Please design the fixed tube that leads a robot's cables up through its swing axis and keeps gear grease away from them. Measure from the underside of the base's deck, upward.

The deck has a 100 mm H7 bore from 0 to 30, and four M6 threads on a 120 mm circle in its underside. Grease stands above the deck. A rotary lip seal for a 100 mm shaft turns round the tube between 199 and 211, at up to 120°/s. Between deck and seal a gear sleeve with a 110 mm bore also turns round it. A guard ring's lip passes over the tube's end at 238.

Two cable bundles of 28 mm run inside, side by side with their centres 32 apart, and twist by half a turn either way. The tube goes in from below. One per robot, 300 a year.

A seal lip wants a round, smooth steel surface, so the sleeve is turned from C45 hollow bar. Turning alone leaves a fine spiral that can carry grease past the lip, so the seal's track, from 195 to 215 mm, must then be plunge-ground to Ra 0.2 to 0.8 µm. The sleeve's outside is 99.96 mm: it slides into the deck, suits the seal and leaves 5 mm to the turning gear sleeve.

The bore is 86 mm. The two bundles span 60 mm, which leaves 13 mm on each side for them to shift as they twist. The wall is still 7 mm, enough for a ring groove.

That groove sits 15 mm above the flange, halfway up the deck's bore. With a root of 95.4 mm it squeezes a 3 mm O-ring to 2.3 mm, so grease can't creep down past the sleeve.

The flange, 136 x 8 mm, lies under the deck with four screw holes. The tube ends at 236 mm, 2 mm below the guard's lip. As it comes from the grease side, against the seal's lip, it could fold the lip over. So its last 7 mm taper to 94.5 mm, at 21°, and the taper's edges are rounded. A lip for a 100 mm shaft wants about that diameter and a slope of 15 to 30°; a plain 1.5 mm chamfer at 45° would be too steep, and would start at 97 mm, 2.5 mm too wide.

The model, in build123d:

```python
"""Cable sleeve."""

import math
from collections import namedtuple
from build123d import *

X, Y, Z = Vector(1, 0, 0), Vector(0, 1, 0), Vector(0, 0, 1)
CUT = Mode.SUBTRACT
PLAY = 0.04  # taken off a spigot's diameter
BASE_DECK = (192, 228)
SLEEVE_D, SLEEVE_BORE, SLEEVE_FLANGE, SLEEVE_TOP = 100, 86, (136, 8), 428
SLEEVE_RING, SLEEVE_RING_Z, SLEEVE_GROOVE = (95.4, 3), 15, 4.15  # keeps the gear grease out of the base
SLEEVE_TAPER = (94.5, 7, 2)  # leads the end through the seal's lip: end diameter, length, and radius of its edges
THREADS = {3: (0.5, 3.4, 5.5, 2.5), 4: (0.7, 4.5, 7, 3), 5: (0.8, 5.5, 8.5, 4), 6: (1, 6.6, 10, 5), 8: (1.25, 9, 13, 6), 10: (1.5, 11, 16, 8),
           12: (1.75, 13.5, 18, 10), 16: (2, 17.5, 24, 14), 20: (2.5, 22, 30, 17), 24: (3, 26, 36, 19)}


def polar(r, degrees):
    return r * math.cos(math.radians(degrees)), r * math.sin(math.radians(degrees))


def aim(at, along, x=None):
    """A place whose z points along a direction."""
    along = Vector(along)
    return Location(Plane(Vector(at), x_dir=x or (X if abs(along.X) < 0.9 else Y), z_dir=along))


def joined(arcs):
    """A face inside corners (one point) and arcs (three points), with straight lines between them."""
    edges = []
    for arc, following in zip(arcs, [*arcs[1:], arcs[0]]):
        if len(arc) == 3:
            edges.append(Edge.make_three_point_arc(*arc))
        if (arc[-1] - following[0]).length > 1e-5:
            edges.append(Edge.make_line(arc[-1], following[0]))
    face = Face(Wire(edges))
    return face if face.normal_at().Z > 0 else -face


def outline(corners):
    """A polygon of corners (x, y), or (x, y, radius) where they are rounded."""
    points, arcs = [Vector(*c[:2]) for c in corners], []
    for k, corner in enumerate(corners):
        here = points[k]
        if len(corner) == 2:
            arcs.append([here])
            continue
        back, on = (points[k - 1] - here).normalized(), (points[(k + 1) % len(points)] - here).normalized()
        half, r = math.acos(back.dot(on)) / 2, corner[2]
        arcs.append([here + back * r / math.tan(half), here + (back + on).normalized() * (r / math.sin(half) - r), here + on * r / math.tan(half)])
    return joined(arcs)


def turned(profile, at=(0, 0, 0), along=Z):
    """A solid of revolution of (radius, height) corners."""
    return Solid.revolve(Plane.XZ * outline(profile), 360, Axis.Z).moved(aim(at, along))


def broken(profile, size=0.5):
    """An anticlockwise profile with its outer edges chamfered."""
    points, result = [Vector(*c[:2]) for c in profile], []
    for k, corner in enumerate(profile):
        back, on = points[k - 1] - points[k], points[(k + 1) % len(points)] - points[k]
        if len(corner) == 2 and corner[0] > 0 and on.normalized().cross(back.normalized()).Z > 0.99 and min(back.length, on.length) > 2.2 * size:
            result += [tuple(points[k] + way.normalized() * size)[:2] for way in (back, on)]
        else:
            result.append(corner)
    return result


def ring(bore, outer, z0, z1):
    return [(bore / 2, z0), (outer / 2, z0), (outer / 2, z1), (bore / 2, z1)]


Holes = namedtuple("Holes", "at along d depth through tap sink spot reamed", defaults=(False, None, None, None, False))


def circle(d, count, at=(0, 0, 0), along=Z, start=0):
    return [(aim(at, along) * Pos(*polar(d / 2, start + 360 * k / count))).position for k in range(count)]


def clear(at, along, size, through, sunk=False, spot=None):
    sink = (THREADS[size][2] + (1 if size < 8 else 2), size + 0.5) if sunk else None
    return Holes([Vector(p) for p in at], Vector(along), THREADS[size][1], through, True, None, sink, spot)


def drilled(*groups):
    """The metal that groups of holes take away."""
    solids = []
    for holes in groups:
        r, steps = holes.d / 2, []
        if holes.spot:
            steps += [(holes.spot[0] / 2, -holes.spot[1]), (holes.spot[0] / 2, 0)]
        if holes.sink:
            steps += [(holes.sink[0] / 2, 0), (holes.sink[0] / 2, holes.sink[1]), (r, holes.sink[1])]
        elif holes.tap:
            steps += [(holes.tap[0] / 2, 0), (holes.tap[0] / 2, holes.tap[2]), (r, holes.tap[2])]
        else:
            steps += [(r, 0)]
        if holes.tap and holes.tap[2] == holes.depth:
            steps[-1] = (0, holes.depth)
        else:
            steps += [(r, holes.depth), (0, holes.depth + (0 if holes.through else 0.6 * r))]
        tool = turned([(0, steps[0][1]), *steps])
        solids += [tool.moved(aim(p, holes.along)) for p in holes.at]
    return solids


def lathed(profile, *holes):
    """A turned piece and the holes drilled in it."""
    with BuildPart() as piece:
        revolve(Plane.XZ * outline(profile), Axis.Z)
        if holes:
            add(drilled(*holes), mode=CUT)
    return piece.part


def grooved(blank, d, *grooves):
    """A turned piece with grooves (diameter, from, to) in its diameter d."""
    with BuildPart() as piece:
        add(blank)
        add([turned(ring(root, d + 1, z0, z1)) for root, z0, z1 in grooves], mode=CUT)
    return piece.part


SLEEVE_LENGTH = SLEEVE_TOP - BASE_DECK[0]
SLEEVE_PROFILE = broken([(SLEEVE_BORE / 2, -SLEEVE_FLANGE[1]), (SLEEVE_FLANGE[0] / 2, -SLEEVE_FLANGE[1]), (SLEEVE_FLANGE[0] / 2, 0), ((SLEEVE_D - PLAY) / 2, 0),
                         ((SLEEVE_D - PLAY) / 2, SLEEVE_LENGTH - SLEEVE_TAPER[1], SLEEVE_TAPER[2]), (SLEEVE_TAPER[0] / 2, SLEEVE_LENGTH, SLEEVE_TAPER[2]),
                         (SLEEVE_BORE / 2, SLEEVE_LENGTH)], 1.5)
SLEEVE_HOLES = clear(circle(SLEEVE_FLANGE[0] - 16, 4, (0, 0, -SLEEVE_FLANGE[1])), Z, 6, SLEEVE_FLANGE[1])
SLEEVE_RING_GROOVE = (SLEEVE_RING[0], SLEEVE_RING_Z - SLEEVE_GROOVE / 2, SLEEVE_RING_Z + SLEEVE_GROOVE / 2)

result = grooved(lathed(SLEEVE_PROFILE, SLEEVE_HOLES), SLEEVE_D, SLEEVE_RING_GROOVE)
```
